- Pivot for a clamp jaw under a stool seat. The jaw turns on it by 3 degrees when the clamp is opened.
- Datum: the face of the bracket's boss, measured downward. A recess 10.1 mm across goes 3 mm up into the boss. The cover's face is at 26 mm, with a like recess 1.2 mm deep.
- Jaw between them: 25.8 mm long, bored 10.1 mm.
- An M5 screw passes up through the cover and the pivot into a thread in the boss, pulls the cover toward the boss, and must not pinch the jaw.
- Sideways load from the jaw: 2,200 N, at times 3,600 N.
- Out of sight; indoor damp, no upkeep.
- 20,000 a year.

The M5 screw alone can't be the pivot: 3,600 N spread along the jaw bends it far past yield. A steel tube round it takes the load instead.

The sleeve is 10 mm outside, so it turns in the jaw with 0.1 mm of play. At 30.2 mm long it reaches from the floor of one recess to the floor of the other. The screw clamps it as a column, and the jaw keeps 0.2 mm of end play however hard the screw is tightened.

A 2 mm wall leaves a 6 mm bore, which passes the screw freely. Between the recesses the span is about 28 mm, so 3,600 N evenly spread gives 3,600 × 28 / 8 = 12.6 N m. On 85 mm³ that is 148 MPa, and mild steel yields at 235. The short end in the cover may bed in a little.

It is precision tube sawn to length, then zinc plated against damp.

CAD program (OpenSCAD, mm):

```openscad
// Hinge sleeve. z = 0 is its lower end, on the floor of the cover's recess, 27.2 mm below the boss's face; z points up.

$fn = 96;

SOCKET_DEPTH = 38;
JAW_DEPTH = 12;
SLEEVE_D = 10;
SLEEVE_WALL = 2;
SLEEVE_IN_BOSS = 3;
SLEEVE_IN_COVER = 1.2;
SLEEVE_L = SOCKET_DEPTH - JAW_DEPTH + SLEEVE_IN_BOSS + SLEEVE_IN_COVER;
bore = SLEEVE_D - 2 * SLEEVE_WALL;
d = SLEEVE_D;
height = SLEEVE_L;

linear_extrude(height)
    difference() {
        circle(d = d);
        circle(d = bore);
    }
```
